The tail pulley of a belt oil skimmer hangs on a sliding rod, which a spring pushes down to tighten the belt. This part guides rod and spring. Depths are from the underside of the mounting plate.

- Plate: 4 mm thick, with two slots of 6.2 x 3.4 mm, their middles 14.8 mm apart across the rod's axis, in line with the belt's two runs.
- Rod: 12.92 mm in diameter. Its top shoulder sits 58 mm deep in use and rises 20 mm for a belt change.
- Spring: 12 mm outside, between shoulder and plate.
- Guide bush: 5.96 mm in diameter, on the rod's side away from the housing, 75.5 mm deep in use. It must keep the rod from turning, and catch it within a 90 mm drop when the belt is off.
- The belt's runs pass 17 mm from the axis on either side.
- On the housing's side, a welded 4 mm web braces this part to 32 mm deep.
- A 50 N sideways knock at the pulley's axis, 267 mm deep, leaves no lasting bend.
- Coolant and oil to 70 °C; 1,500 a year.

Rod and spring share one straight bore, so this is a length of 304 tube, sawn, milled, drilled and reamed. Stock of 18 x 3 mm has a 12 mm bore; reaming to 13 mm takes 0.5 mm a side and gives the rod 0.08 mm of play. The tube's outside stays 8 mm from the belt.

At 130 mm long it holds 72 mm of rod in use. A 6 mm slot through one wall, from 34 to 124 mm deep, guides the bush with 0.04 mm of play. Its lower end catches the bush after a drop of 45.5 mm, which still leaves 26.5 mm of rod inside. 

Two lugs on the top, 6 mm wide and 3 mm high, enter the plate's slots and set the guide slot square before welding.

In plain bending the slot's upper end is the weakest section: 50 x 233 / 286 mm³ = 41 MPa, against 230 MPa yield. The web's toe stresses the wall far more, so the knock must be tested.

The part in OpenSCAD (millimetres):

```openscad
// Arm tube.

$fn = 96;

TUBE_D = 18;
TUBE_BORE = 13;  // bore reamed H7
TUBE_L = 130;
LUG_W = 6;
LUG_H = 3;
GUIDE_FROM = 34;  // the slot's ends, from the tube's top
GUIDE_TO = 124;
GUIDE_W = 6;
ROD_EDGE = 0.5;
eps = 0.01;

module lugged_tube() {
    difference() {
        translate([0, 0, -TUBE_L])
            cylinder(d = TUBE_D, h = TUBE_L + LUG_H);
        // clear both sides of the lugs
        for (side = [0, 1])
            mirror([side, 0, 0])
                translate([LUG_W / 2, -TUBE_D, 0])
                    cube([TUBE_D, 2 * TUBE_D, LUG_H + eps]);
    }
}

module bore() {
    translate([0, 0, -TUBE_L - eps]) {
        cylinder(d = TUBE_BORE, h = TUBE_L + LUG_H + 2 * eps);
        // countersink at the lower end
        cylinder(
            r1 = TUBE_BORE / 2 + ROD_EDGE + eps,
            r2 = TUBE_BORE / 2 - eps,
            h = ROD_EDGE + 2 * eps
        );
    }
}

// slot through the wall on the -x side
module guide() {
    translate([-TUBE_D, 0, 0])
        rotate([90, 0, 90])
            linear_extrude(TUBE_D)
                hull()
                    for (y = [-GUIDE_FROM - GUIDE_W / 2, -GUIDE_TO + GUIDE_W / 2])
                        translate([0, y])
                            circle(d = GUIDE_W);
}

difference() {
    lugged_tube();
    bore();
    guide();
}
```
